The arms of a six-rotor spraying drone fold at hinges, and this piece is the hinge's fixed half, held in the airframe. Measured from the hinge pin along the arm, the airframe's 46 mm round saddle reaches 89 mm back, with a flat 12 mm off the axis on the folding side to set the roll; M5 bolts cross at 45 and 78 mm back, parallel to the pin, or on nose and tail arms at 36 and 68 mm, square to it. The moving half has flats 35.94 mm apart, swings up to 117° on two 8 mm stub pins, and carries a 45 mm collar whose face lies 42 mm out; a locking sleeve with a 2° cone, 46 mm across at 24 mm out, slides over the end and can be screwed 0.5 mm further before it meets the collar; its 45 mm thread starts at 42 mm. A 9 mm wire bundle passes through. A rotor lifts 132 N, parallel to the pin at 654 mm, or on nose and tail arms square to it at 362 mm, against the folding. Spray wets it; 90,000 a year.

A channel that is open on the folding side lets the arm swing out and the wires lie in, and its section is constant, so I extrude it in 6061-T6 and machine only what must fit.

On a side arm the lift gives 132 x 0.654 = 86 N m. Cheeks about 40 mm apart carry it as 2.2 kN each; beside the pin hole about 57 mm² is left, so the stress is 38 MPa.

The extruded gap is 35.6 mm. Milling opens it to 36 mm only where the moving half bears. The nose is turned to the sleeve's cone and then to 45.4 mm, so that the sleeve shuts the cheeks on the flats. With both cones 46 mm across at 24 mm, even the 0.5 mm up to the collar would close only 2 x 0.5 x tan 2° = 0.035 mm of the 0.06 mm gap. So the root's cone stands 1 mm further out, 46 mm across at 25 mm. The sleeve can then tighten by 1 mm before its thread, too narrow for the 45.4 mm nose, meets the root's end; 2 x 1 x tan 2° = 0.07 mm shuts the gap with only 0.01 mm to spare. I ask the sleeve's designer to start the thread at 43 mm: the sleeve then has the full 1.5 mm up to the collar, and 2 x 1.5 x tan 2° = 0.10 mm leaves 0.04 mm to spare.

The end is square at the back, where the collar stops against it and on nose and tail arms presses with 48 N m / 21 mm = 2.3 kN, and cut back 16° on the open side, where the collar would otherwise catch as it swings. The lips end at 12 mm and rest on the saddle's flat. Both sets of bolt holes are in every piece, with clearance, so one part serves all six arms and the lips set the roll.

On side arms the section leaves nothing between the cheeks where the bolts cross. A bolt force of 1 kN on the cheeks alone would bend the 2.8 mm back with 1 kN x 21.6 mm = 22 N m; over some 60 mm of its length that is about 275 MPa, where 6061-T6 yields, and an M5 bolt tightened to 3 N m pulls about 3 kN. So each of these bolts passes through an aluminium spacer tube between the cheeks, 10 mm outside, 7 mm inside and 35.6 mm long, which carries the 3 kN on 40 mm² at 75 MPa. A dab of epoxy holds the tube in line with the holes until the bolt is in. I ask the wiring's designer to lead the 9 mm of wires between the tubes and the back, where 15 mm is free, as only 7 mm is left toward the lips.

The part in FreeCAD (millimetres):

```python
"""Arm root."""

import FreeCAD as App
import Part
from FreeCAD import Vector
from math import radians, sqrt, tan

CLEAR = {2.2: 2.5, 2.5: 2.9, 2.9: 3.3, 3: 3.4, 3.5: 4, 4: 4.5, 4.2: 4.5, 5: 5.5, 6: 6.6}  # clearance holes by screw size
ROOT_D, ROOT_BORE, ROOT_GAP, ROOT_BACK, ROOT_END = 46, 40.4, 36, -88, 42
ROOT_NOSE_D, LOCK_TAPER = 45.4, 2  # the sleeve's mouth closes the root's cheeks on the knuckle like a collet
CHEEK_STOCK, CHEEK_START, CHEEK_DEPTH, CHEEK_CORNER = 0.2, -28, 22, 7  # the cheeks are milled where the knuckle's flats bear
ROOT_LIP, ROOT_RELIEF = -12, 16  # where the open side ends; angle at which that side of the end is cut back
ROOT_BOLTS, END_ROOT_BOLTS, ROOT_BOLT_HOLE = (-45, -78), (-36, -68), 7.2  # the lips, not the bolts, set a root's roll
PIN_D = 8
SLEEVE_START, LOCK_LEAD = 24, 1  # the root's cone stands further out than the sleeve's, which then has 1 mm to tighten, or 1.5 mm if its thread starts at 43 mm


def root_section():
    """The channel's face, across x at the root's back."""
    def point(y, z):
        return Vector(ROOT_BACK, y, z)

    cheek = ROOT_GAP / 2 - CHEEK_STOCK
    lip = sqrt((ROOT_D / 2) ** 2 - ROOT_LIP ** 2)
    bend = sqrt((ROOT_BORE / 2) ** 2 - cheek ** 2)
    edges = [
        Part.Arc(point(ROOT_LIP, -lip), point(ROOT_D / 2, 0), point(ROOT_LIP, lip)).toShape(),
        Part.LineSegment(point(ROOT_LIP, lip), point(ROOT_LIP, cheek)).toShape(),
        Part.LineSegment(point(ROOT_LIP, cheek), point(bend, cheek)).toShape(),
        Part.Arc(point(bend, cheek), point(ROOT_BORE / 2, 0), point(bend, -cheek)).toShape(),
        Part.LineSegment(point(bend, -cheek), point(ROOT_LIP, -cheek)).toShape(),
        Part.LineSegment(point(ROOT_LIP, -cheek), point(ROOT_LIP, -lip)).toShape(),
    ]
    return Part.Face(Part.Wire(edges))


def lock_cone(d):
    """The point of the lock's cone that is d across, on the open side."""
    return Vector(SLEEVE_START + LOCK_LEAD + (ROOT_D - d) / 2 / tan(radians(LOCK_TAPER)), -d / 2, 0)


root = root_section().extrude(Vector(ROOT_END - ROOT_BACK, 0, 0))

profile = [lock_cone(ROOT_D + 0.2), Vector(ROOT_END, -ROOT_D, 0), Vector(ROOT_END, -ROOT_NOSE_D / 2, 0), lock_cone(ROOT_NOSE_D)]
lock = Part.Face(Part.makePolygon(profile + profile[:1])).revolve(Vector(0, 0, 0), Vector(1, 0, 0), 360)
root = root.cut(lock)

cheeks = Part.makeBox(ROOT_END + 1 - CHEEK_START, CHEEK_DEPTH, ROOT_GAP, Vector(CHEEK_START, ROOT_LIP, -ROOT_GAP / 2))
corners = [e for e in cheeks.Edges
           if abs(e.CenterOfMass.x - CHEEK_START) < 1e-3 and abs(e.Length - CHEEK_DEPTH) < 1e-3]
root = root.cut(cheeks.makeFillet(CHEEK_CORNER, corners))

relief = Part.makeBox(ROOT_D, ROOT_D, ROOT_D + 2, Vector(ROOT_END, -ROOT_D / 2, -ROOT_D / 2 - 1))
relief.rotate(Vector(ROOT_END, 0, 0), Vector(0, 0, 1), -ROOT_RELIEF)
root = root.cut(relief)

reach = ROOT_D / 2 + 1
root = root.cut(Part.makeCylinder(PIN_D / 2, 2 * reach, Vector(0, 0, -reach)))
for x in ROOT_BOLTS:  # on side arms a spacer tube stands between the cheeks at each
    root = root.cut(Part.makeCylinder(ROOT_BOLT_HOLE / 2, 2 * reach, Vector(x, 0, -reach)))
for x in END_ROOT_BOLTS:
    root = root.cut(Part.makeCylinder(CLEAR[6] / 2, 2 * reach, Vector(x, -reach, 0), Vector(0, 1, 0)))

result = root.removeSplitter()
Part.show(result)
```
